Joins two drives of a robot's left shoulder whose axes cross at right angles. Datum: the crossing.

- Pitch drive's output: faces outward, 43 mm inward of the datum. Six M5 threads on a 40 mm circle, at 0°, 60° and so on from horizontal. Three 6 mm dowels on the same circle, one straight down, stand out 3 mm.
- Roll drive: looks forward, its output face 29 mm in front. Body 52 mm across, loaded from behind. Mounting face 6.5 mm behind the output, with a 35 mm pilot and six M3 threads on a 44 mm circle.
- The bracket is bolted to the pitch drive before the roll drive goes in.
- Arm covers turn about the roll axis with 31 mm of room inside. They leave a slot 22 mm wide toward the body, and reach 34 mm inward.
- Loads: 80 N m about the pitch axis; 8.4 N m from a level arm with payload.
- 40 a year.

The bracket is a sleeve for the roll drive, a disc for the pitch output and a short spine between them, milled in one piece from 7075 and anodised.

The sleeve is 58 mm outside, so it turns free in the covers. Its 53 mm bore leaves a 2.5 mm wall, and a 5.5 mm front floor takes the M3 screws with their heads sunk.

The spine is 20 mm wide, to pass the 22 mm slot, and 28 mm high. At 80 N m it sees about 30 MPa in torsion.

The disc is 56 mm across and 7 mm thick, which keeps it inward of the covers. Three reamed 6.02 mm holes take the dowels: 80 / (3 × 0.02) = 1.3 kN each, or 74 MPa on 3 mm of depth. Four M5 screws clamp it. The sleeve stands in front of them, so their counterbores run on through it and a long key can reach the heads while the sleeve is empty.

CAD program (OpenSCAD, mm):

```openscad
// Left shoulder bracket.

$fn = 96;
eps = 0.01;

SHOULDER_X = 175;
M3_CLEARANCE = 3.4;  // ISO 273
M5_CLEARANCE = 5.5;
M3_COUNTERBORE = 6.2;
M5_COUNTERBORE = 9.5;
FAR = 400;

// Joint drives. The output face lies on z = 0 and looks up; depths count down from there.
MEDIUM_FLANGE = 56;
MEDIUM_BOLT_CIRCLE = 40;
MEDIUM_BOLT_THREAD = 9;
MEDIUM_PIN_CIRCLE = 40;
MEDIUM_PIN_HOLE = 6.02;  // reamed, with room for all three pins to go in at once

SMALL_D = 52;
SMALL_FACE = 6.5;  // depth of the housing's mounting face
SMALL_PILOT = 35;
SMALL_MOUNT_CIRCLE = 44;
SMALL_MOUNT_COUNT = 6;
SMALL_MOUNT_GRIP = 2.3;

PIN_OUT = 3;  // the carrier's pins stand out of the output face as dowels
PIN_ANGLES = [30, 150, 270];
BOLT_ANGLES = [60, 120, 240, 300];

CUP_DEPTH = 61;
DRIVE_X = 72;  // from the robot's middle to the output faces of its waist drives
SHOULDER_FACE = DRIVE_X - 1 + CUP_DEPTH;
SHOULDER_ROLL_FACE = -29;
SLEEVE = 58;
SPINE_HALF = 10;

face = SHOULDER_FACE - SHOULDER_X;
flange_thick = 7;
bolt_grip = 12 - MEDIUM_BOLT_THREAD;

function polar(d, angles) = [for (a = angles) d / 2 * [cos(a), sin(a)]];

module holes(d, points, start, end) {
    for (p = points)
        translate([p[0], p[1], start])
            cylinder(d = d, h = end - start);
}

// Places for the drives' output faces
module shoulder_pitch_link() {
    translate([face, 0, 0]) rotate([90, 0, 90]) children();
}

module shoulder_roll_seat() {
    translate([0, SHOULDER_ROLL_FACE, 0]) rotate([90, 0, 0]) children();
}

// Outlines joined into one, with a cutter's radius in the corners where they meet.
module blend(r) {
    offset(r = -r) offset(delta = r) children();
}

module spine() {
    rotate([90, 0, 0])
        linear_extrude(2 * SPINE_HALF, center = true)
            blend(3.3) {
                translate([face, -22]) square([flange_thick, 44]);
                translate([face, -14]) square([-face, 28]);
                circle(d = SLEEVE);
            }
}

// Pilot bore and counterbored holes for the small drive's housing.
module case_seat() {
    mount_points = polar(SMALL_MOUNT_CIRCLE,
        [for (k = [0 : SMALL_MOUNT_COUNT - 1]) 90 + 360 * (k + 0.5) / SMALL_MOUNT_COUNT]);
    holes(SMALL_PILOT, [[0, 0]], -SMALL_FACE - eps, -1 + eps);
    holes(M3_CLEARANCE, mount_points, -SMALL_FACE - eps, -1 + eps);
    holes(M3_COUNTERBORE, mount_points, SMALL_MOUNT_GRIP - SMALL_FACE, -1 + eps);
}

// Dowel holes and screw holes for the medium drive's output flange.
module output_seat(thick) {
    bolt_points = polar(MEDIUM_BOLT_CIRCLE, BOLT_ANGLES);
    holes(MEDIUM_PIN_HOLE, polar(MEDIUM_PIN_CIRCLE, PIN_ANGLES), -eps, PIN_OUT + 1);
    holes(M5_CLEARANCE, bolt_points, -eps, thick - 1);
    holes(M5_COUNTERBORE, bolt_points, bolt_grip, thick);
}

module left_shoulder_bracket() {
    difference() {
        union() {
            shoulder_pitch_link() cylinder(d = MEDIUM_FLANGE, h = flange_thick);
            spine();
            translate([0, -SPINE_HALF, 0])
                rotate([90, 0, 0])
                    cylinder(d = SLEEVE, h = -SPINE_HALF - (SHOULDER_ROLL_FACE + 1));
        }
        shoulder_roll_seat() {
            holes(SMALL_D + 1, [[0, 0]], -FAR, -SMALL_FACE);
            case_seat();
        }
        // all four counterbores run on through the sleeve, for the key; the rear two notch its rear edge
        shoulder_pitch_link() output_seat(80);
    }
}

left_shoulder_bracket();
```
